Three planet gears drive the output shaft of a reducer through this part. z = 0 is the mounting face, positive toward the motor.

- Output: plain shaft 32 h6, 45 mm usable, tip at z = −60, M12 centre to DIN 332 D.
- Seal lip on a 40 mm land, z = −7 to 0.
- Taper bearings, 40 mm bore: inner rings from z = 4.25 to 27.25 and from 68.5 to 86.5, each backed on the side facing the planets.
- Planets at 120 degrees on a 30 mm radius: 38 mm across, 22.62 mm over their washers, centred at z = 49.
- Pins: 18 mm, 38 mm long, front end at z = 30, fixed here at both ends.
- Sun: 26 mm across from z = 37, on a 30 mm hub from z = 61 rearward.
- Ring gear tips on 94 mm.

Peak torque is 330 N m, or 3.7 kN a pin, with 4,300 N sideways at mid-shaft. Pin positions decide load sharing. 1,500 a year.

Shaft and cage are one piece, so no joint carries the 330 N m. An upset 42CrMo4 forging puts the metal where the 88 mm cage is. Turning and milling follow; the seal land is hardened and the journals are ground.

The cage passes the ring's tips with 3 mm to spare all round. Its two end faces back the bearing rings. Planets enter sideways through three windows 50 × 22.8 mm, which leave 0.18 mm of end float and solid webs between them. Chamfered flanks on the rim lead the washers in.

All pin holes are bored in one clamping, 17.97 mm for a 0.03 mm press. They stop at z = 30, so a pin cannot work forward, and the rear bearing ring overlaps them. A 6 mm hole through each floor lets the pin be knocked out. The 32 mm bore from the rear clears the hub by 1 mm. In the 32 mm shaft, torsion at peak is 16 × 330,000 / (π × 32³) = 51 MPa.

The model, in FreeCAD:

```python
"""Carrier shaft."""

import math
import FreeCAD as App
import Part
from FreeCAD import Vector

EDGE = 0.3  # broken edges
LEAD = 0.5  # lead-in of bores, spigots and journals
TAPER_JOURNAL_OVER = 0.02
LAND_UNDER = 0.03  # h8 seal lands, which the bearings pass without scoring them
RELIEF_W, RELIEF_RAMP, RELIEF_DEPTH, RELIEF_R = 2.5, 1.1, 0.3, 0.6  # DIN 509 E run-out at a ground shoulder
STEP_R = 0.5  # root of a step in a shaft
DRILL_POINT = 118
TAP_DRILL = {5: 4.2, 6: 5, 8: 6.8, 12: 10.2}
MODULE = 1
SUN_TEETH, PLANET_TEETH, PLANETS = 24, 36, 3
ORBIT_R = MODULE * (SUN_TEETH + PLANET_TEETH) / 2
GEAR_Z = 49  # middle of the gears, from the mounting face
PLANET_ANGLES = [360 * k / PLANETS for k in range(PLANETS)]
TAPER_40_80 = dict(bore=40, outer=80, corner=1.5, roller=9.4, rollers=17, angle=13.856, lean=11.992, reach=144.387)
FRONT_BEARING = dict(TAPER_40_80, width=24.75, inner_w=23, outer_w=19, apex=-128.676)  # 32208, C 74.8 kN
REAR_BEARING = dict(TAPER_40_80, width=19.75, inner_w=18, outer_w=16, apex=-131.026)  # 30208, C 61.6 kN
OUTPUT_SEAL = dict(bore=40, outer=62, width=7)  # DIN 3760 AS
NEEDLE_CAGE = dict(bore=18, outer=24, width=20, needles=14)  # DIN 5405 K18x24x20, C 20 kN: 22,000 h at rated torque and speed
FRONT_SEAT_Z = 1.5
SHIM_T = 1
FRONT_BEARING_Z = FRONT_SEAT_Z + SHIM_T
SHAFT_D, SHAFT_L, SHAFT_TIP_R, SHAFT_TIP_Z, SHAFT_UNDER = 32, 51, 2, -60, 0.01  # plain shaft end 32 h6, for a shrink disc or clamping hub
SHAFT_STEP_Z = SHAFT_TIP_Z + SHAFT_L
END_THREAD, END_THREAD_L, END_DRILL_L = 12, 28, 37  # DIN 332 D centre
END_CENTRE_D, END_CENTRE_ANGLE, END_RELIEF_D, END_RELIEF_L = 18.1, 60, 13, 9.5  # its seat, and the relief that keeps the thread out of it
JOURNAL_D, SHAFT_LAND_D = TAPER_40_80["bore"] + TAPER_JOURNAL_OVER, OUTPUT_SEAL["bore"] - LAND_UNDER
CAGE_D, CAGE_FROM, CAGE_TO = 88, FRONT_BEARING_Z + FRONT_BEARING["width"], 68.5  # its faces back both inner rings
CARRIER_END_Z = CAGE_TO + REAR_BEARING["inner_w"]
SUN_ROOM_D, SUN_ROOM_Z = 32, 35
WINDOW_W, WINDOW_H, WINDOW_R, WINDOW_FLOOR = 50, 22.8, 7.5, 8  # leaves each planet 0.18 of end float
WINDOW_FROM, WINDOW_TO = GEAR_Z - WINDOW_H / 2, GEAR_Z + WINDOW_H / 2
WINDOW_LEAD = 1  # the flanks of a waist in the cage's rim lead the planets into their windows
PIN_D = NEEDLE_CAGE["bore"]
PIN_Z = 30
PIN_PRESS = 0.03
KNOCK_OUT_D = 6
ORIGIN, X_AXIS, Z_AXIS = Vector(0, 0, 0), Vector(1, 0, 0), Vector(0, 0, 1)


def point_length(d, angle=DRILL_POINT):
    return d / 2 / math.tan(math.radians(angle / 2))


class Round(float):
    """A corner's radius, where a plain number is its chamfer."""


def broken_corner(corners, k):
    """The points that stand for corner k: itself, the two ends of its chamfer, or three points on its round (of a square corner)."""
    d, z, *size = corners[k]
    corner = Vector(d / 2, 0, z)
    if not size:
        return [corner]
    start, end = [corner + (Vector(other[0] / 2, 0, other[1]) - corner).normalize() * size[0]
                  for other in (corners[k - 1], corners[(k + 1) % len(corners)])]
    if not isinstance(size[0], Round):
        return [start, end]
    centre = start + end - corner
    return [start, centre + (corner - centre).normalize() * size[0], end]


def half_section(*corners):
    """Half the section of a turned piece, from corners (diameter, z) or (diameter, z, chamfer or Round)."""
    broken = [broken_corner(corners, k) for k in range(len(corners))]
    edges = []
    for k, points in enumerate(broken):
        edges.append(Part.LineSegment(broken[k - 1][-1], points[0]).toShape())
        if len(points) == 2:
            edges.append(Part.LineSegment(*points).toShape())
        elif len(points) == 3:
            edges.append(Part.Arc(*points).toShape())
    return Part.Face(Part.Wire(edges))


def turned(section):
    return Part.makeSolid(section.revolve(ORIGIN, Z_AXIS, 360).Shells[0])


def relief(d, shoulder_z, way):
    """Corners of the run-out from a journal to its shoulder; the journal lies on the side way (1 or -1) of it."""
    floor_d = d - 2 * RELIEF_DEPTH
    return [(d, shoulder_z + way * RELIEF_W), (floor_d, shoulder_z + way * (RELIEF_W - RELIEF_RAMP)), (floor_d, shoulder_z, Round(RELIEF_R))]


def drill_section(d, depth):
    """A drilled hole with its point, from z = 0 down."""
    return [(d, -depth), (0, -depth - point_length(d))]


def tapped_hole(size, thread_l, drill_l):
    return turned(half_section((0, 0), (size, 0), (size, -thread_l), (TAP_DRILL[size], -thread_l), *drill_section(TAP_DRILL[size], drill_l)))


def blind_hole(d, depth):
    return turned(half_section((0, 0), (d, 0), *drill_section(d, depth)))


shaft_d, waist_d = SHAFT_D - SHAFT_UNDER, CAGE_D - 2 * WINDOW_LEAD
section = half_section(
    (0, SHAFT_TIP_Z), (shaft_d, SHAFT_TIP_Z, Round(SHAFT_TIP_R)), (shaft_d, SHAFT_STEP_Z, Round(STEP_R)), (SHAFT_LAND_D, SHAFT_STEP_Z, LEAD),
    (SHAFT_LAND_D, FRONT_BEARING_Z), (JOURNAL_D, FRONT_BEARING_Z + LEAD), *relief(JOURNAL_D, CAGE_FROM, -1), (CAGE_D, CAGE_FROM, LEAD),
    (CAGE_D, WINDOW_FROM - WINDOW_LEAD), (waist_d, WINDOW_FROM), (waist_d, WINDOW_TO), (CAGE_D, WINDOW_TO + WINDOW_LEAD),
    (CAGE_D, CAGE_TO, LEAD), *relief(JOURNAL_D, CAGE_TO, 1)[::-1],
    (JOURNAL_D, CARRIER_END_Z, LEAD), (SUN_ROOM_D, CARRIER_END_Z, LEAD), (SUN_ROOM_D, SUN_ROOM_Z, Round(STEP_R)), (0, SUN_ROOM_Z))
thread, thread_relief = tapped_hole(END_THREAD, END_THREAD_L, END_DRILL_L), blind_hole(END_RELIEF_D, END_RELIEF_L)

carrier = turned(section)
for hole in (thread, thread_relief):
    carrier = carrier.cut(hole.rotated(ORIGIN, X_AXIS, 180).translated(Vector(0, 0, SHAFT_TIP_Z)))
carrier = carrier.cut(Part.makeCone(END_CENTRE_D / 2, 0, point_length(END_CENTRE_D, END_CENTRE_ANGLE), Vector(0, 0, SHAFT_TIP_Z)))

window = Part.makeBox(CAGE_D / 2, WINDOW_W, WINDOW_H, Vector(WINDOW_FLOOR, -WINDOW_W / 2, WINDOW_FROM))
window = window.makeFillet(WINDOW_R, [e for e in window.Edges if e.BoundBox.XLength > 1])
for angle in PLANET_ANGLES:
    carrier = carrier.cut(window.rotated(ORIGIN, Z_AXIS, angle))
carrier = carrier.removeSplitter()

sink_r = PIN_D / 2 + EDGE
pin_hole = Part.makeCylinder((PIN_D - PIN_PRESS) / 2, CAGE_TO - PIN_Z, Vector(ORBIT_R, 0, PIN_Z))
pin_sink = Part.makeCone(sink_r, 0, point_length(2 * sink_r, 90), Vector(ORBIT_R, 0, CAGE_TO), Vector(0, 0, -1))
knock_out = Part.makeCylinder(KNOCK_OUT_D / 2, PIN_Z - CAGE_FROM, Vector(ORBIT_R, 0, CAGE_FROM))
for angle in PLANET_ANGLES:
    for tool in (pin_hole, pin_sink, knock_out):
        carrier = carrier.cut(tool.rotated(ORIGIN, Z_AXIS, angle))

result = carrier
Part.show(result)
```
